In the swivel of a boat seat, a hand screw presses a plastic tongue against the post to set the drag. This piece goes between screw and tongue and spreads the force.

Distances are from the post's axis, heights from the floor of the pocket that holds the piece.
1. The tongue is 24 mm wide. Its back is round, with a radius that grows from 33.7 mm at the pocket's floor to 34.1 mm at the top.
2. The pocket is 26 mm deep and narrows toward its floor, from 27 mm wide to 25.2 mm. Its back wall is 45 mm from the axis at the top and 44.1 mm at the floor, and a rim 72 mm across overhangs its front at 23.5 mm.
3. An M8 screw comes in through the back wall, square to the axis, 10 mm up. It pushes with up to 1,250 N and turns as it pushes.
4. The piece must stay in line with the screw when the screw is backed off a little.
5. Spray reaches it. 10,000 a year.

The profile is the same all the way up, so I extrude it in 6063-T6 and saw off 23 mm lengths, which leave 0.5 mm under the rim.

The front is hollowed to a 34.1 mm radius and is 24 mm wide, the same as the tongue, so the force spreads to 1,250 / (24 × 23) = 2.3 MPa on average, with more at the top, where the tongue is thickest. The back narrows to a boss 13.6 mm wide, which stops short of the pocket's sloping wall by 0.3 mm at the floor and 1.1 mm at the shoe's top.

The screw needs a flat floor to push on and something to hold the shoe in line. A T-slot in the boss gives both. Its floor comes flat from the die, 38.5 mm from the axis, with 4.4 mm of metal in front of it. Only the two 2 mm lips are drilled, to 8.4 mm, and they locate the shoe on the screw. The screw's tip presses on the floor with about 35 MPa, well inside what the alloy takes.

CAD program (FreeCAD, mm):

```python
"""Shoe."""

import FreeCAD as App
import Part
from FreeCAD import Vector

SOCKET_BORE = (33, 34.1)
KNOB_Z = 79
POCKET_Z = 69
TONGUE_R = SOCKET_BORE[1]
SHOE_W, SHOE_L, SHOE_FLOOR, SHOE_BACK, SHOE_LIP, SHOE_HOLE = 24, 23, 38.5, 43.8, 2, 8.4


def outline(*corners):
    """A prism of the shoe's length through corners (x, y) or (x, y, radius)."""
    points = [Vector(c[0], c[1], 0) for c in corners]
    body = Part.Face(Part.makePolygon(points + points[:1])).extrude(Vector(0, 0, SHOE_L))
    for x, y, *radius in corners:
        if radius:
            corner = Vector(x, y, SHOE_L / 2)
            edge = min(body.Edges, key=lambda e: e.CenterOfMass.distanceToPoint(corner))
            body = body.makeFillet(radius[0], [edge])
    return body


def shoe_body():
    """Hollowed to the tongue; the stud's tip bears on the floor of its T-slot."""
    w, slot = SHOE_W / 2, SHOE_HOLE / 2 + 0.1
    half = [(30, w), (35.3, w, 1.2), (38, 6.8, 2), (SHOE_BACK, 6.8, 0.8), (SHOE_BACK, 2.5, 0.5), (SHOE_BACK - SHOE_LIP, 2.5, 0.5), (SHOE_BACK - SHOE_LIP, slot, 0.5), (SHOE_FLOOR, slot, 0.4)]
    body = outline(*half, *[(x, -y, *r) for x, y, *r in reversed(half)])
    return body.cut(Part.makeCylinder(TONGUE_R, SHOE_L))


# the stud holds the shoe by this hole
stud_hole = Part.makeCylinder(
    SHOE_HOLE / 2,
    5,
    Vector(SHOE_BACK - SHOE_LIP - 1, 0, KNOB_Z - POCKET_Z),
    Vector(1, 0, 0),
)

result = shoe_body().cut(stud_hole).removeSplitter()
Part.show(result)
```
